- Job: hold three wires where they leave a drone's hollow arm, so that movement farther out doesn't pull on their plugs, and shut the tube against spray.
- Tube: 37 mm bore, open at this end.
- Wires, from the tube's axis: two of 4.5 mm diameter, 5 mm up and 4.5 mm to each side; one signal lead of 3 mm diameter, 11 mm up on the centre line.
- The wires already carry plugs far larger than themselves when this part goes on.
- It is fitted and removed by hand, from the tube's end.
- Outdoor use, wet, up to 40 °C.
- 800 a year.

Since the plugs are already on, closed holes won't do: each wire has to enter from the side. I make a disc of EPDM, which stands weather, and laser-cut it from 5 mm sheet with a slit from each hole straight out to the rim.

The disc is 38 mm across for a 37 mm bore. Pressing it in takes about 3.1 mm off its circumference. The three slits, 0.4 mm wide, total only 1.2 mm, so they shut and the rest becomes grip on the tube.

Each hole is 0.4 mm smaller than its wire, so the rubber grips the insulation as well. The slits run radially from the hole centres, which lets each wire slip in on the shortest path. No screw or tie is needed, and the disc pulls out again for a wire change.

The part in build123d (millimetres):

```python
"""Cable clamp. A slit rubber disc: it goes onto the wires from the side, and its slits shut on them once it is pressed into the arm's root.

The origin lies on the tube's axis; in the fitted disc x runs across the tube, y points up and z runs along the tube.
"""

import math
from build123d import *

UP = (0, 0, 1)
ARM_WIRES = [(4.5, -4.5, 5), (4.5, 4.5, 5), (3, 0, 11)]  # diameter and place in the tube of plus, minus and the signal lead
CABLE_CLAMP_D = 38
CABLE_CLAMP_T = 5
CABLE_GRIP = 0.4
CABLE_SLIT = 0.4


def pierce(points, d):
    with Locations(*points):
        Circle(d / 2, mode=Mode.SUBTRACT)


def cable_clamp_outline():
    with BuildSketch() as disc:
        Circle(CABLE_CLAMP_D / 2)
        for d, v, w in ARM_WIRES:
            pierce([(v, w)], d - CABLE_GRIP)
            with Locations((v, w)):
                Rectangle(CABLE_CLAMP_D, CABLE_SLIT, rotation=math.degrees(math.atan2(w, v)), align=(Align.MIN, Align.CENTER), mode=Mode.SUBTRACT)
    return disc.sketch


shape = cable_clamp_outline()
thickness = CABLE_CLAMP_T

with BuildPart() as plate:
    extrude(shape, thickness, dir=UP)

result = plate.part
```
